A motor controller lies under the nose of a drone's right wing, and the wing is later filled with foam. This piece keeps a dry room for it. In mm from centreline, trailing edge and chord plane; right is -x, forward is -y.

- Controller: plate 196 x 56 x 2 with 9 corners, four 2.9 x 9.5 tapping screws on 186 x 38. Its case and plugs take 144 x 48 x 21 above the plate.
- The plate's inner face is centred at (-558, -272, -19.5) and falls 5° toward the tail. The lower skin has a 196.8 x 57.6 window round it.
- Feeds arrive in an 18 tube at y -272, z -4, which ends at x -470.
- Three 6 mm phase leads, 7 apart, leave through a 27 x 11 slot at y -272, z -5 in a rib at x -700. Another rib's face is at x -452.
- The main spar, 28 across, runs at y -226, z 2.
- Controller 0.43 kg, about 45 N in a hard landing; its plate may reach 85 °C.
- 60 a year.

The room has a leaning rim, a skin-shaped flange, a tube socket and a spout, all in one sealed piece. Printing in nylon powder makes that without a tool, and nylon stands 85 °C.

Inside it is 176 x 50 x 24 mm, which leaves 16 mm at each end of the plugs for bending the leads. Walls are 1.2 mm, because the foam supports them once it has set. While it rises, it presses on them: at 20 kPa the 50 mm wide roof would sink by 1 to 6 mm, depending on how stiffly the sides hold it, and there are only 3 mm above the plugs. So a waxed block fills the room during the pour. The roof pushes it outward with 176 N, so its ends lap the rim and are held by four screws in the controller's holes, 44 N on each. The tool that backs the lower skin is cut away at the window to clear it, and the block is drawn out there afterwards. At both ends the rim is 10 mm thick and 10 mm wide, and takes the plate's four tapping screws in 2.3 mm holes, 8.5 deep. They are blind, so no foam reaches the threads.

A 1.2 mm flange reaches 8 mm past the rim and is bonded to the lower skin round its window. Inboard, a 22 mm collar is bonded over the tube from the rib to the room. Outboard, a spout with a 27 x 11 mm passage carries the phase leads to the next rib and ends 0.1 mm from it, a glue line's width. The box stays in front of the main spar; only the thin flange passes below it.

The part in FreeCAD (millimetres):

```python
"""Right controller bay."""

import math

import FreeCAD as App
import Part
from FreeCAD import Vector

WING_WALL = 0.5
FAIRING_WALL = 1.2
BUTT = 0.15
BOND = 0.18
RIB = 2
CAMBER = 0.06  # of the thickness, forward only, so that the section is reflexed
ROOT_X = 258
SEAM_1 = 820
SEAM_2 = 1500
HALF_SPAN = 2000
# station, front, back, thickness, trailing edge
WING_ROWS = ((225, -475, 0, 61, 0.6), (ROOT_X, -438, 0, 51, 0.6), (275, -422, 0, 48.5, 0.6), (314, -398, 0, 46.5, 0.6), (365, -377, 0, 45, 0.6),
             (460, -353, 0, 44, 0.6), (SEAM_1, -302, 0, 40, 0.6), (SEAM_2, -206, 0, 27, 0.6), (1880, -150, 0, 20, 0.6), (1945, -137, 0, 18, 0.6),
             (1975, -120, 0, 14.5, 0.6), (1992, -92, 0, 9.5, 0.6), (HALF_SPAN, -56, 0, 3, 0.6))
GLUE_PLAY = 0.3
WEB_Y = -112  # rear face of the wing's rear web
INNER_RIBS = (ROOT_X + BUTT, 377, 450, 700, 761, 816.5)
PHASE_Y = -272
PHASE_Z = -5
CONDUIT = (PHASE_Y, -4, 18)
CONDUIT_IN = 252
ESC_AT, ESC_LEAN = (558, PHASE_Y, -19.5), 5  # the middle of the bay's rim, which leans with the skin
ESC_PLATE = (196, 56)
ESC_SCREWS = (186, 38)
ESC_ROOM = (176, 50, 24)
ESC_FLANGE = 8
ESC_CORNER = 9
BOSS_DEPTH = 10
TAPPING_PILOT = 2.3


def steps(a, b, count):
    return [a + (b - a) * k / count for k in range(count + 1)]


def slopes(rows):
    rates = [[(q - p) / (b[0] - a[0]) for p, q in zip(a, b)] for a, b in zip(rows, rows[1:])]
    return [rates[0], *([2 * p * q / (p + q) if p * q > 0 else 0 for p, q in zip(a, b)] for a, b in zip(rates, rates[1:])), rates[-1]]


WING_SLOPES = slopes(WING_ROWS)


def through(rows, rates, u):
    """The sizes at station u, on curves that pass through the rows and never overshoot them."""
    k = min(max(sum(r[0] <= u for r in rows) - 1, 0), len(rows) - 2)
    h = rows[k + 1][0] - rows[k][0]
    t = (u - rows[k][0]) / h
    return [(1 + 2 * t) * (1 - t) ** 2 * a + t * (1 - t) ** 2 * h * p + t * t * (3 - 2 * t) * b + t * t * (t - 1) * h * q
            for a, b, p, q in zip(rows[k], rows[k + 1], rates[k], rates[k + 1])][1:]


def place(side, x, v):
    """NACA four-digit sections across x; v is the root of the chord fraction, side is 1 above the chord plane and -1 below."""
    front, back, thick, edge = through(WING_ROWS, WING_SLOPES, x)
    s = v * v
    half = 5 * thick * (0.2969 * abs(v) - 0.126 * s - 0.3516 * s ** 2 + 0.2843 * s ** 3 - 0.1036 * s ** 4) + edge * s ** 4
    rise = 15 * CAMBER * thick * s * (1 - s) ** 5
    return Vector(x, front + (back - front) * s, side * math.copysign(half, v) + rise)


def normal(side, x, v):
    along = place(side, x + 0.01, v) - place(side, x - 0.01, v)
    return along.cross(place(side, x, v + 0.001) - place(side, x, v - 0.001)).normalize() * side


def point(side, x, v, depth):
    """The point at station x that lies so deep under the surface."""
    at = x
    for _ in range(3):
        p = place(side, at, v) - normal(side, at, v) * depth
        at += x - p.x
    return Vector(x, p.y, p.z)


def fraction(x, y):
    front, back = through(WING_ROWS, WING_SLOPES, x)[:2]
    return math.sqrt((y - front) / (back - front))


def ring(x, depth, back):
    vs = steps(0, fraction(x, back), 18)
    row = [*(point(1, x, v, depth) for v in vs[::-1]), *(point(-1, x, v, depth) for v in vs[1:])]
    for k in (0, -1):
        row[k] = Vector(x, back, row[k].z)
    return row


def closed(row):
    curve = Part.BSplineCurve()
    curve.interpolate(Points=row, Parameters=[float(k) for k in range(len(row))])
    return Part.Wire([curve.toShape(), Part.LineSegment(row[-1], row[0]).toShape()])


def whole(xs, depth, back):
    return Part.makeLoft([closed(ring(x, depth, back)) for x in xs], True, False, False, 8)


def rounded_block(length, width, radius, z0, z1):
    box = Part.makeBox(length, width, z1 - z0, Vector(-length / 2, -width / 2, z0))
    return box.makeFillet(radius, [e for e in box.Edges if e.BoundBox.ZLength > 1])


def slot(x0, x1, y, z, length, height):
    """A slot in y and z that runs along x."""
    r = height / 2
    a = length / 2 - r
    wire = Part.Wire([
        Part.LineSegment(Vector(x0, y - a, z - r), Vector(x0, y + a, z - r)).toShape(),
        Part.Arc(Vector(x0, y + a, z - r), Vector(x0, y + a + r, z), Vector(x0, y + a, z + r)).toShape(),
        Part.LineSegment(Vector(x0, y + a, z + r), Vector(x0, y - a, z + r)).toShape(),
        Part.Arc(Vector(x0, y - a, z + r), Vector(x0, y - a - r, z), Vector(x0, y - a, z - r)).toShape(),
    ])
    return Part.Face(wire).extrude(Vector(x1 - x0, 0, 0))


LEFT = Vector(1, 0, 0)
ESC_SEAT = App.Placement(Vector(*ESC_AT), App.Rotation(Vector(1, 0, 0), -ESC_LEAN))  # its z points into the wing
PHASE_SLOT = (PHASE_Y, PHASE_Z, 27, 11)
ESC_HOLES = [(a * ESC_SCREWS[0] / 2, b * ESC_SCREWS[1] / 2) for a in (-1, 1) for b in (-1, 1)]
CONDUIT_LENGTH = ESC_AT[0] - ESC_ROOM[0] / 2 - CONDUIT_IN


def seated(shape):
    return shape.transformed(ESC_SEAT.toMatrix())


def esc_bay_form():
    """The bay's outside: a box on a rim for the screws, a flange that follows the lower skin, and a spout for the phase leads that ends on the next rib."""
    (length, width), (y, z, wide, high), x0, wall = ESC_PLATE, PHASE_SLOT, INNER_RIBS[2] + RIB + 0.1, FAIRING_WALL

    def inside(depth):
        return whole(steps(x0 - 5 - depth, INNER_RIBS[3] + depth, 4), WING_WALL + depth, WEB_Y + depth)

    start = x0 - ESC_AT[0]
    flange = seated(Part.makeBox(length / 2 + ESC_FLANGE - start, width + 2 * ESC_FLANGE, 24,
                                 Vector(start, -width / 2 - ESC_FLANGE, -10)))
    flange = flange.common(inside(BOND)).cut(inside(BOND + wall))
    rim = seated(rounded_block(length, width, ESC_CORNER, 0, BOSS_DEPTH))
    box = seated(rounded_block(ESC_ROOM[0] + 2 * wall, ESC_ROOM[1] + 2 * wall, ESC_CORNER - 3 + wall, 0, ESC_ROOM[2] + wall))
    spout = slot(ESC_AT[0], INNER_RIBS[3] - 0.1, y, z, wide + 2 * wall, high + 2 * wall)
    socket = Part.makeCylinder(CONDUIT[2] / 2 + RIB, ESC_AT[0] - ESC_ROOM[0] / 2 - x0 + 1, Vector(x0, *CONDUIT[:2]), LEFT)
    form = flange
    for shape in (rim, box, spout, socket):
        form = form.fuse(shape).removeSplitter()
    return form


def make_left_controller_bay():
    """Bonded to the conduit, two ribs and the lower skin, it keeps the foam out; the controller's plate shuts it, and the leads are plugged at its ends"""
    (length, width, depth), (y, z, d) = ESC_ROOM, CONDUIT
    bay = esc_bay_form()
    # open below at its full size, so that the waxed block that fills it during the pour draws straight out
    bay = bay.cut(seated(rounded_block(length, width, ESC_CORNER - 3, -10, depth)))
    bay = bay.cut(slot(ESC_AT[0], INNER_RIBS[3], *PHASE_SLOT))
    bay = bay.cut(Part.makeCylinder((d + GLUE_PLAY) / 2, CONDUIT_LENGTH + 0.1, Vector(CONDUIT_IN, y, z), LEFT))
    for a, b in ESC_HOLES:
        bay = bay.cut(seated(Part.makeCylinder(TAPPING_PILOT / 2, 8.5, Vector(a, b, 0))))
    return bay.removeSplitter()


part = make_left_controller_bay()

result = part.mirror(Vector(0, 0, 0), Vector(1, 0, 0))
Part.show(result)
```
